- Four of these guide a robot's floating front bumper on a fixed bulkhead; 6,000 a year.
- Datum: the face of the bumper's boss, which holds an M4 threaded insert 8 long.
- The bulkhead's near face is 21 behind the datum. The sheet is 3.04 thick, with a 6.8 hole.
- The bumper moves 4 toward the bulkhead and then stops solid. At rest it must not come off forward.
- A coil spring, 9.1 inside and 10.5 outside, pushes the bumper out. It needs 18 of fitted length against the bulkhead.
- A kick of 300 N on the middle of the bumper is shared by the four pins.
- The pin is fitted from behind with a spanner. Indoor use.

One turned pin can hold the spring, guide the bumper and set both ends of its travel. I turn it from 12 mm hexagon bar in free-cutting steel and zinc plate it.

A 3 mm slice of the hexagon stays as spanner flats and spring seat, which leaves the spring its 18 mm. The M4 stud is 7 mm long, with a relief under the head so that the hexagon seats flat.

The stem is 8 mm thick inside the spring and steps down to 6 mm at 17 mm from the boss. That shoulder meets the bulkhead after exactly 4 mm. Each pin takes 75 N on a ring of about 14 mm², or 5 MPa. The 6 mm end has 0.8 mm of play in its hole, so four pins don't bind. A groove just behind the sheet takes a retaining clip, which stops the bumper going forward.

The part in build123d (millimetres):

```python
"""Guide pin."""

from functools import cache
from build123d import *

DECK = 3.04
BULKHEAD_Y = 188
BUMPER_TRAVEL = 4
BUMPER_BOSS_Y = 209
GUIDE_HEX = (12, 3)
GUIDE_DS = (8, 6)
GUIDE_STUD = 7


def spindle(outline, groove=None):
    """A solid round from its outline; groove: diameter and the two flanks."""
    with BuildPart() as part:
        with BuildSketch(Plane.XZ):
            Polygon((0, outline[0][1]), *outline, (0, outline[-1][1]), align=None)
            if groove:
                with Locations((groove[0] / 2, groove[1])):
                    Rectangle(10, groove[2] - groove[1], align=Align.MIN, mode=Mode.SUBTRACT)
        revolve(axis=Axis.Z)
    return part.part


GUIDE_WEB = BUMPER_BOSS_Y - BULKHEAD_Y  # from the boss to the bulkhead
GUIDE_GROOVE = (5, GUIDE_WEB + DECK, GUIDE_WEB + DECK + 0.75)  # DIN 6799 5
GUIDE_STEM = [(GUIDE_DS[0] / 2, GUIDE_HEX[1]), (GUIDE_DS[0] / 2, GUIDE_WEB - BUMPER_TRAVEL), (GUIDE_DS[1] / 2, GUIDE_WEB - BUMPER_TRAVEL), (GUIDE_DS[1] / 2, GUIDE_WEB + 5.5), (GUIDE_DS[1] / 2 - 0.5, GUIDE_WEB + 6)]
GUIDE_TIP, GUIDE_RELIEF = [(1.5, -GUIDE_STUD), (2, 0.5 - GUIDE_STUD)], (3, -1.5, 0)


@cache
def make_guide_pin():
    with BuildPart() as pin:
        add(spindle([*GUIDE_TIP, (2, GUIDE_HEX[1])], GUIDE_RELIEF))
        with BuildSketch():
            RegularPolygon(GUIDE_HEX[0] / 2, 6, major_radius=False)
        extrude(amount=GUIDE_HEX[1])
        add(spindle(GUIDE_STEM, GUIDE_GROOVE))
    return pin.part


result = make_guide_pin()
```
